Two ultrasonic transducers face each other across a fork's gap and sense a web's edge between them. If sound travels through the metal fork, the receiver hears the sender even when the web covers it. This piece holds one transducer in its arm.

- Arm: wall 5 thick between the gap and the arm's hollow, with a hole 35 across; behind it the hollow is 37 across.
- Transducer: 13 across, 9 long, 200 kHz, on the hole's axis, its front flush with the wall's gap face. Wires leave at the back.
- Nothing may stand out into the gap, where the web runs.
- The piece goes in from the hollow's side and must stop at the right depth.
- Wiping water must not get into the arm.
- 960 are needed a year.

The transducer must touch no metal, so it sits in a thick bed of soft rubber: EPDM, which stands up to water. The bore is 13.1 mm and the outside 34.9 mm, which puts 10.9 mm of rubber between transducer and wall all round.

The body is 5 mm long, as thick as the wall, so its front ends flush with the gap face. A flange 36.6 mm across and 1 mm thick stops it against the wall's inner side and still fits the 37 mm hollow. The transducer is flush in front and stands out by 3 mm behind the flange, where its wires are free.

Both joints are glued, which also keeps water out. At 960 a year a simple mould pays. It parts on the flange, so any flash stays off the sealing bore and the visible face.

The part in CadQuery (millimetres):

```python
"""Damping ring. Beds a transducer, and keeps its sound out of the housing."""

import cadquery as cq

FORK_GAP = 60
RING_D = 35
TRANSDUCER_D = 13
FORK_FLOOR = 35
RING_FLANGE_D = 36.6
RING_FLANGE_T = 1
RING_T = FORK_FLOOR - FORK_GAP / 2

ring = (
    cq.Workplane("XY")
    .circle(RING_D / 2 - 0.05)
    .extrude(-RING_T)
    .union(cq.Workplane("XY").circle(RING_FLANGE_D / 2).extrude(RING_FLANGE_T))
    .faces(">Z")
    .workplane()
    .hole(TRANSDUCER_D + 0.1)
)

result = ring
```
